Please design the front cover of a drone's camera ball. The datum is the ball's centre, with x along the tilt axis, y forward and z up.

The ball turns inside a yoke with cheeks at x = ±55.5 and a 61.5 mm inner radius. The cover meets the rear cover at y = 0; that one is 60 mm in radius outside and 58.4 inside. Between them, four lugs reach forward to y = 2 at x = ±26.5, z = ±32. Tapping screws of 2.9 mm come through them from behind, up to y = 11.

On the tilt axis a 35 mm motor enters at +x and a 20 mm bearing carrier at −x.

Two windows, 2 mm thick, have their inner faces at y = 40: glass, 39 mm, at z = −19, and germanium, 29 mm, at z = 26. The zoom lens, 35 mm across, ends at y = 38 and may be set 1.5 mm further forward. The thermal lens is 24 mm across and ends there too.

Light rain; 200 a year.

Only wind and 13 g of windows load this cover, so the wall is 1.6 mm. At 200 a year, printed PA12 avoids a mould for a shape with bosses and window seats; paint closes its surface.

The outside is half a sphere of 60 mm radius with flats at x = ±54.5, 1 mm inside the cheeks. Half-round cut-outs clear the motor and the bearing carrier.

Each window is glued on a ledge in its own round seat. The zoom window's ledge is 2 mm wide and leaves a 36 mm opening, so the 35 mm lens can slide into it when it is moved forward. The thermal ledge is 3 mm wide. A shallow recess, 0.6 mm deep, frames both windows.

Four 7 mm bosses start at y = 2 and have 2.3 mm pilot holes. The screws bite 9 mm of plastic, and no head shows in front.

At top and bottom a lip reaches 3 mm into the rear cover. It lines the halves up and overlaps the seam against rain.

The part in build123d (millimetres):

```python
"""Front shell."""

import functools
from build123d import *

LOW = (Align.CENTER, Align.CENTER, Align.MIN)
BALL_R = 60
BALL_WALL = 1.6
BALL_FLAT = 54.5
GM_D = 35
CHEEK_X = BALL_FLAT + 1
SHELL_SCREWS, LUG_T = [(x, z) for x in (-26.5, 26.5) for z in (-32, 32)], 4
WINDOWS = [(-19, 40), (26, 30)]
WINDOW_Y = 40
FASCIA = (92, 48)
WINDOW_LEDGES = (2, 3)  # each window is glued on a ledge; the zoom lens slides into its own


def frame(origin, z, x):
    return Plane(origin, x_dir=x, z_dir=z).location


def half_section(outside, inside=None):
    """What is revolved about Z to give a turned piece."""
    inside = inside or [(0, outside[0][1]), (0, outside[-1][1])]
    with BuildSketch(Plane.XZ) as section:
        Polygon(*[(d / 2, z) for d, z in outside + inside[::-1]], align=None)
    return section.sketch


def bore_of(d, outside):
    return [(d, outside[0][1]), (d, outside[-1][1])]


TILT_SEAT = frame((CHEEK_X, 0, 0), (-1, 0, 0), (0, -1, 0))
IDLE_SEAT = frame((-CHEEK_X, 0, 0), (1, 0, 0), (0, 1, 0))


@functools.cache
def ball_skin(wall=0):
    with BuildPart() as ball:
        Sphere(BALL_R - wall, rotation=(0, 90, 0))
        Box(2 * (BALL_FLAT - wall), 3 * BALL_R, 3 * BALL_R, mode=Mode.INTERSECT)
    return ball.part


def half_ball(keep):
    with BuildPart() as shell:
        add(ball_skin())
        add(ball_skin(BALL_WALL), mode=Mode.SUBTRACT)
        with Locations(TILT_SEAT):
            Cylinder(GM_D / 2 + 0.75, 12, mode=Mode.SUBTRACT)
        with Locations(IDLE_SEAT):
            Cylinder(10.3, 12, mode=Mode.SUBTRACT)
        split(bisect_by=Plane.ZX, keep=keep)
    return shell.part


with BuildPart() as bosses:
    with BuildSketch(Plane.XZ.offset(-LUG_T / 2)):
        with Locations(*SHELL_SCREWS):
            Circle(3.5)
    extrude(amount=-BALL_R)
    with BuildSketch(Plane.XZ.offset(1.5 - WINDOW_Y)):
        for z, d in WINDOWS:
            with Locations((0, z)):
                Circle(d / 2 + BALL_WALL)
    extrude(amount=-BALL_R)
    add(ball_skin(BALL_WALL / 2), mode=Mode.INTERSECT)
with BuildPart() as lip:
    inside = 2 * (BALL_R - BALL_WALL)
    rows = [(inside - 0.8, -3), (inside - 0.6, 0), (inside + 1, 0), (inside + 1, 2)]
    revolve(half_section(rows, bore_of(inside - 3.2, rows)), Axis.Z)
    Box(1.5 * BALL_R, 3 * BALL_R, BALL_R, mode=Mode.INTERSECT)
with BuildPart() as fascia:
    with BuildSketch(Plane.XZ):
        with Locations((0, 1)):
            SlotOverall(*FASCIA, rotation=90)
    extrude(amount=-BALL_R - 1)
    add(ball_skin(0.6), mode=Mode.SUBTRACT)
with BuildPart() as shell:
    add(half_ball(Keep.TOP))
    add(bosses.part)
    add(lip.part, rotation=(-90, 0, 0))
    add(fascia.part, mode=Mode.SUBTRACT)
    for (z, d), ledge in zip(WINDOWS, WINDOW_LEDGES):
        with Locations(frame((0, WINDOW_Y, z), (0, 1, 0), (1, 0, 0))):
            Cylinder(d / 2, BALL_R, align=LOW, mode=Mode.SUBTRACT)
            Cylinder(d / 2 - ledge, 4, mode=Mode.SUBTRACT)
    with Locations(*[(x, 0, z) for x, z in SHELL_SCREWS]):
        Cylinder(1.15, 12, rotation=(-90, 0, 0), align=LOW, mode=Mode.SUBTRACT)

result = shell.part
```
